We need the skin of a delivery robot's left flank, 800 a year, with cheap tooling. Measure from the floor amid the wheels: x left, y rearward, z up.

The nose ends at y = −296.6 and the tail starts at 362.6. At both seams the outside lies at x = 281, from about z = 270 to 652, rounded R46 below and R38 above. The top edge enters a slot of the roof's guide, 3.5 mm high from z = 649, between x = 234.6 and 238. The guide starts at y = −110; ahead of it the edge lies on the lidar's bridge, whose top is at z = 649, under the hood's foam seal. The foot goes under the deck (underside z = 273), onto M4 threads at x = 225, y = ±217 and ±273.

Three hooks will be bonded inside at z = 577. The skin carries a 16 mm camera at y = −266, z = 568, a lamp whose thin lead enters at (−230, 610), and a 58 × 74 speaker at (−249, 404). Expect sun, rain and −30 to +55 °C.

The panel carries little more than itself, but it is large and stands in the sun. Vacuum-formed ASA suits that: it weathers well, and one raised tool is affordable at 800 a year. The wall is 3 mm, which leaves 0.5 mm in the guide's slot.

The section follows the nose and tail, and the length of 656 mm, from y = −295 to 361, leaves a 1.6 mm seam at each end. Seams of 0.6 mm would be too little in the heat: ASA grows about 0.095 mm per metre and kelvin and the aluminium frame 0.023, so from 20 to 55 °C the panel gains 0.656 × 0.072 × 35 = 1.7 mm, and would jam between nose and tail on 1.2 mm of seam. Seams of 1.6 mm stay open even at 70 °C in the sun. The nose's designer is asked to set the sealing strip behind the front seam 1 mm further back, so that it still laps the panel by 3 mm. Roof and floor webs lean 1.1° so that the sheet comes off the tool.

The upper edge is trimmed at x = 235, 3 mm inside the slot, and the hood holds it down ahead of the guide, so the top needs no screws. Below, two tabs 80 mm long reach in to x = 217 for the four screws. Their holes are 6.5 mm for M4, under 12 mm washers, because ASA grows and shrinks more than the aluminium deck: from 20 to −30 °C the outer holes, 546 mm apart, close up on their threads by 0.546 × 0.072 × 50 = 2.0 mm. They have 2.5 mm of play; holes of 5.5 mm would have only 1.5 mm. The tabs' roots are rounded R4 against cracking.

The router also cuts a 16.2 mm camera hole, a 4 mm lead hole and, within the speaker's frame, 59 sound holes of 2.5 mm.

The model, in CadQuery:

```python
"""Left panel."""

import math
import cadquery as cq

HALF, FLOOR, ROOF, WALL = 281, 270, 652, 3
R_TOP = 38
R_LOW = 46
FRONT_SEAM = -295  # the panel's ends stay 1.6 mm clear of nose and tail, for the heat
REAR_SEAM = 361
LIP_X, TAB_X, TAB_Y, TAB_LONG, TAB_R = 235, 217, 245, 80, 4  # edges and screw tabs of the side panels
DRAFT = 1.1
SIDE_CAMERA = (-266, 568)
LENS_D = 16
MARKER = (-230, 610)
SPEAKER = (-249, 404)
GRILLE_PITCH = 8
HEIGHT = 851
DECK_T = 4
FRAME_X = 240
PANEL_SCREWS = [(TAB_X + 8, s * (TAB_Y + d)) for s in (-1, 1) for d in (-28, 28)]


def sin(degrees):
    return math.sin(math.radians(degrees))


def level(z):
    return cq.Workplane("XY", origin=(0, 0, z))


def across(y):
    """The plane of x and z at y; it looks forward."""
    return cq.Workplane("XZ", origin=(0, y, 0))


def side(x):
    """The plane of y and z at x; it looks left."""
    return cq.Workplane("YZ", origin=(x, 0, 0))


def drill(plane, points, d, depth):
    """Cylinders that go from the plane against its normal."""
    return plane.pushPoints(points).circle(d / 2).extrude(-depth)


def block(xs, ys, zs):
    return cq.Workplane("XY", origin=(xs[0], ys[0], zs[0])).box(
        xs[1] - xs[0], ys[1] - ys[0], zs[1] - zs[0], centered=False
    )


def flank(inset=0):
    """The body between the seams, on the left."""

    def low(x):
        return FLOOR + inset + (x - FRAME_X + 2 * DECK_T) * sin(DRAFT)

    def high(x):
        return ROOF - inset - (x - FRAME_X) * sin(DRAFT)

    return (
        across(REAR_SEAM)
        .polyline([
            (TAB_X - 20, low(TAB_X - 20)),
            (HALF - inset, low(HALF)),
            (HALF - inset, high(HALF)),
            (TAB_X - 20, high(TAB_X - 20)),
        ])
        .close()
        .extrude(REAR_SEAM - FRONT_SEAM)
        .edges("|Y").edges(">X").edges("<Z").fillet(R_LOW - inset)
        .edges("|Y").edges(">X").edges(">Z").fillet(R_TOP - inset)
    )


GRILLE = [
    (SPEAKER[0] + i * GRILLE_PITCH, SPEAKER[1] + j * GRILLE_PITCH)
    for i in range(-3, 4)
    for j in range(-4, 5)
    if abs(i * j) < 12
]
TAB_CUT = [
    (TAB_X - 10, FRONT_SEAM - 10),
    (LIP_X, FRONT_SEAM - 10),
    *[
        corner
        for y in (-TAB_Y, TAB_Y)
        for corner in (
            (LIP_X, y - TAB_LONG / 2),
            (TAB_X - 5, y - TAB_LONG / 2),
            (TAB_X - 5, y + TAB_LONG / 2),
            (LIP_X, y + TAB_LONG / 2),
        )
    ],
    (LIP_X, REAR_SEAM + 10),
    (TAB_X - 10, REAR_SEAM + 10),
]

tab_cut = (
    level(FLOOR - 10)
    .polyline(TAB_CUT)
    .close()
    .extrude(20)
    .edges("|Z").edges(">X").fillet(TAB_R)
)

panel = (
    flank()
    .cut(flank(WALL))
    .cut(block((0, TAB_X), (FRONT_SEAM - 1, REAR_SEAM + 1), (FLOOR - 10, HEIGHT)))
    .cut(block((0, LIP_X), (FRONT_SEAM - 1, REAR_SEAM + 1), (ROOF - 20, HEIGHT)))
    .cut(tab_cut)
    .cut(drill(level(FLOOR + 10), PANEL_SCREWS, 6.5, 20))  # wide for M4: the panel shrinks more than the deck
    .cut(drill(side(HALF), [SIDE_CAMERA], LENS_D + 0.2, 10))
    .cut(drill(side(HALF), [MARKER], 4, 10))
    .cut(drill(side(HALF), GRILLE, 2.5, 10))
)

result = panel
```
